- Holds a fixed cross axle in the chassis side of a wheeled robot. A swinging wheel carrier turns on the axle just outside.
- Distances are from the robot's centre line, along the axle.
- Axle: 24.94 mm, ground and chromed; it must neither turn nor slide.
- Chassis side: steel plate from 172 to 175 mm. Inboard of it a square tube surrounds the axle, with a 36 mm opening.
- The carrier's bush flange, 35 mm across, rubs on the part's outer end, which must lie at 224.2 mm.
- Load: 850 N standing at 380 mm, three times that in knocks.
- Two opposite parts hold the same axle, so their bores must line up.
- Outdoors, with grit and salt. 40 needed each year.

The load hangs well outside the chassis plate, so bore length matters most. The boss is 64 mm long. With 2,550 N acting 188 mm from its middle, the edge pressure is about 6 x 479 N m / (25 x 64² mm³) = 28 MPa, plus 2 MPa direct. That is low for steel.

It is turned from S355 tube, which welds well to the chassis. A 33 mm spigot, 14.8 mm long, passes through the plate and into the square tube's 36 mm opening. The 38 mm body seats its shoulder on the plate's outer face and sets the end at 224.2 mm. After its edge chamfer, the end face still covers the 35 mm bush flange.

Welding pulls bores out of line, so both 25 mm bores are reamed together in the finished frame. A bore turned to 25 mm at once would leave the reamer nothing to cut, so it is turned to 24.5 mm, which leaves 0.25 mm a side. An M8 set screw, 16 mm from the outer end, locks the axle.

CAD program (CadQuery, mm):

```python
"""Pivot boss. z = 0 is its inner end, 160.2 mm from the robot's centre line; z runs outward along the axle."""

import cadquery as cq

STRAP_T = 6
TUB_Y = 175
PIVOT_D = 25
INNER_Y, OUTER_Y = 232, 420  # inboard face of the wheel carrier's inner arm, outboard face of its outer arm
PIVOT_TUBE_Y = (INNER_Y - 6, OUTER_Y + STRAP_T + 1)
BUSH_FLANGE = 1.5
END_PLAY = 0.3
BOSS_D, BOSS_SPIGOT, BOSS_L, BOSS_SCREW = 38, 33, 64, 16
BOSS_Y = PIVOT_TUBE_Y[0] - BUSH_FLANGE - END_PLAY - BOSS_L
BOSS_BORE = PIVOT_D - 0.5  # reamed to PIVOT_D together with the opposite boss, once both are welded in
LEAD_IN = 0.6

spigot_l = TUB_Y - BOSS_Y

spigot = cq.Workplane("XY").circle(BOSS_SPIGOT / 2).extrude(spigot_l).faces("<Z").edges().chamfer(LEAD_IN)

boss = (
    cq.Workplane("XY", origin=(0, 0, spigot_l))
    .circle(BOSS_D / 2)
    .extrude(BOSS_L - spigot_l)
    .edges("%CIRCLE")
    .chamfer(LEAD_IN)
    .union(spigot)
)

bore = cq.Workplane("XY").circle(BOSS_BORE / 2).extrude(BOSS_L)
boss = boss.cut(bore).edges(cq.selectors.RadiusNthSelector(0)).chamfer(LEAD_IN)

screw_hole = cq.Workplane("YZ", origin=(0, 0, BOSS_L - BOSS_SCREW)).circle(8 / 2).extrude(BOSS_D)

result = boss.cut(screw_hole)
```
